Four cable cores, each 3.6 mm thick, lie side by side in a shallow metal duct on a moving lift carriage. An energy chain tugs at them on every stroke. Something between the cores and the duct's steel lid must hold them still without harming their insulation.

- Duct: 15 mm wide, with 4.2 mm from its floor to the lid's underside.
- Lid: flat, 53 mm long and 32 mm wide. The cores come in under one of its short edges, which is thin bare steel.
- The duct runs on past that edge by 26 mm.
- At the other end nothing may stand out past the lid.
- Surroundings: dry hall, possible traces of guide grease.
- Quantity: 100 a year, two in each robot.

Over the cores 4.2 − 3.6 = 0.6 mm is left. A 1 mm rubber sheet must give way by 0.4 mm when the lid is screwed down, and this squeeze grips all four cores at once. A hard strip would press only on the thickest one.

NBR is chosen because it stands the grease. The liner is a flat piece cut by laser from sheet, so 100 a year need no tool.

It is 14.6 mm wide, 0.2 mm clear of each duct wall, and so covers the 14.4 mm that the cores take up. It is 54 mm long: flush with the lid at one end, and 1 mm past it where the cores come in, so that they bend over rubber and not over the steel edge. The corners have a radius of 1 mm.

The part in OpenSCAD (millimetres):

```openscad
// Duct liner. Under the lid, and past its edge where the cores come in; it is drawn free, 0.4 into the cores that it presses on.

$fn = 96;

back_x = 124;
duct_w = 15;
lid_x = [70, back_x - 1];
liner_t = 1;

module rectangle(x0, x1, y0, y1, radius) {
    offset(r = radius)
        offset(delta = -radius)
            translate([x0, y0])
                square([x1 - x0, y1 - y0]);
}

rotate([90, 0, 0])
    linear_extrude(height = liner_t)
        rectangle(lid_x[0] - 1, lid_x[1], -(duct_w / 2 - 0.2), duct_w / 2 - 0.2, 1);
```
